A glass dome on an underwater camera must survive being pushed against rock with 200 N. The camera housing is 66 mm across and ends in a flat ring, 8 mm thick, held by six M3 × 16 screws on a 59.5 mm circle; their heads may clamp this guard too, if it takes no more than 3 mm of their length. Measured from the ring's face, the dome is 46 mm across and rises 12.7 mm, and the lens looks out from a point 12.3 mm below, with a wish for a view near 120°. The shell around has an 82 mm port. Eighteen guards are needed a year, for silty, slightly acid water.

Rock should meet plastic before glass, and the lens should still see past it. Against a wall or a broad boulder, petals do both, where a closed collar would crop the whole picture. Printed PA12 makes the flared petals without tooling, and is tough enough to be knocked.

Two wide petals rise 19 mm, 6 mm above the dome. Two narrow ones rise 10 mm. Between the wide ones the view is 99°, between the narrow ones 115°, and through the gaps up to 120°. That loss in one plane is the price of the guard.

Petals alone do not keep off all rock. A ledge or knob narrower than the 74 mm between the wide tips can pass them and press on the glass, because the narrow petals end 2.7 mm below the dome's top. So a clear polycarbonate cap goes over the dome, and without it the hood does not meet the 200 N. The cap is a piece of its own, asked of the camera's designer: 3 mm thick, 1 mm clear of the glass, and centred on the point from which the lens looks out, so that it hardly bends the picture. Its top lies 2.3 mm below the wide tips. Under 200 N it gives about 0.43 × 200 × 27.5 / (2300 × 3²) = 0.11 mm, so it stays off the glass. A sharp point stresses it to about 1.7 × 200 / 3² = 38 MPa, and it yields near 60; at a hole's edge it may dent, which this tough plastic bears.

A 2 mm hole at the cap's top and six of 3 mm round its foot, midway between the screws, let the air out and the water in, and silt is rinsed out through them. Some show as small spots in the picture. The cap's flange, 1 mm thick and 66 mm across, lies on the ring under the hood's plate, and with it takes up the 3 mm allowed. Just above the flange the cap is 51.5 mm across, so the hood's mouth is 53 mm.

The petals are 3.2 mm thick. With 200 N sideways at a wide tip, the root sees 200 × 16 / 80 = 40 MPa if taken as flat, near the material's limit, but its curve stiffens it.

A 2 mm plate lies under the six screw heads. A 12 mm skirt with a 66.4 mm bore centres the hood on ring and housing. The tips reach 80 mm across, 1 mm inside the port.

The part in build123d (millimetres):

```python
"""Camera hood. A skirt round the ring, and four petals that guard the dome; z = 0 lies on the ring."""

import math
from collections import namedtuple
from build123d import *

Head = namedtuple("Head", "d face bore seal flange dome ring_d top circle screws collar", defaults=(None,))
CAMERA = Head(d=66, face=62, bore=40, seal=45, flange=53, dome=(46, 25), ring_d=66, top=70, circle=59.5, screws=6)  # dome: across its foot, radius
HOOD_T, HOOD_D, HOOD_SKIRT, HOOD_TIP_R, PETAL_T = 3, 72, 12, 40, 3.2  # HOOD_T: from the ring to the screws' heads
CAP_LIP = 1  # the flange of the dome's clear cap, between the ring and the hood's plate
LONG_PETAL, SHORT_PETAL = (25, 16, 19), (15, 10, 10)  # half width at root and tip, height
CLEAR = {2: 2.4, 3: 3.4, 4: 4.5, 5: 5.5}
PRINT_PLAY = 0.2  # a side


def polar(r, degrees):
    return r * math.cos(math.radians(degrees)), r * math.sin(math.radians(degrees))


def ring_of(r, count, first=0, about=(0, 0)):
    """Evenly spaced points on a circle."""
    return [(about[0] + x, about[1] + y) for x, y in (polar(r, first + 360 * k / count) for k in range(count))]


def outline(points, r=0, plane=Plane.XY):
    """A polygon, with all corners rounded if r is given."""
    area = sum(a[0] * b[1] - a[1] * b[0] for a, b in zip(points, [*points[1:], points[0]]))
    with BuildSketch(plane) as sketch:
        Polygon(*(points if area > 0 else points[::-1]), align=None)
        if r:
            fillet(sketch.vertices(), r)
    return sketch.sketch


def turned(outside, inside=()):
    """The half section of a turned piece, from (diameter, z) lists that both run upward."""
    inside = inside or [(0, outside[0][1]), (0, outside[-1][1])]
    return outline([(d / 2, z) for d, z in [*outside, *inside[::-1]]], plane=Plane.XZ)


def rod(d, z0, z1, x=0, y=0):
    return Pos(x, y, z0) * Solid.make_cylinder(d / 2, z1 - z0)


def ring_screws(head):
    return ring_of(head.circle / 2, head.screws)


height, root = LONG_PETAL[2], HOOD_D / 2 - PETAL_T
with BuildPart() as hood:
    for turn, (wide, narrow, tall) in ((90, LONG_PETAL), (0, SHORT_PETAL)):
        with BuildSketch(Plane.XZ.rotated((0, 0, turn))) as petal:
            add(outline([(-wide, 0), (wide, 0), (narrow, tall), (-narrow, tall)]))
            fillet(petal.vertices().group_by(Axis.Y)[-1], 5)
        extrude(amount=HOOD_D, both=True)
    revolve(outline([(root, 0), (HOOD_D / 2, 0), (HOOD_TIP_R, height), (HOOD_TIP_R - PETAL_T, height)], plane=Plane.XZ), Axis.Z, mode=Mode.INTERSECT)
    bore, mouth = CAMERA.ring_d + 2 * PRINT_PLAY, CAMERA.dome[0] + 7  # the cap stands in the mouth
    revolve(turned([(HOOD_D, -HOOD_SKIRT), (HOOD_D, HOOD_T)], [(bore + 1, -HOOD_SKIRT), (bore, 1 - HOOD_SKIRT), (bore, 0), (mouth, 0), (mouth, HOOD_T)]), Axis.Z)
    add(rod(bore, 0, CAP_LIP), mode=Mode.SUBTRACT)
    add([rod(CLEAR[3], 0, HOOD_T, x, y) for x, y in ring_screws(CAMERA)], mode=Mode.SUBTRACT)

result = hood.part
```
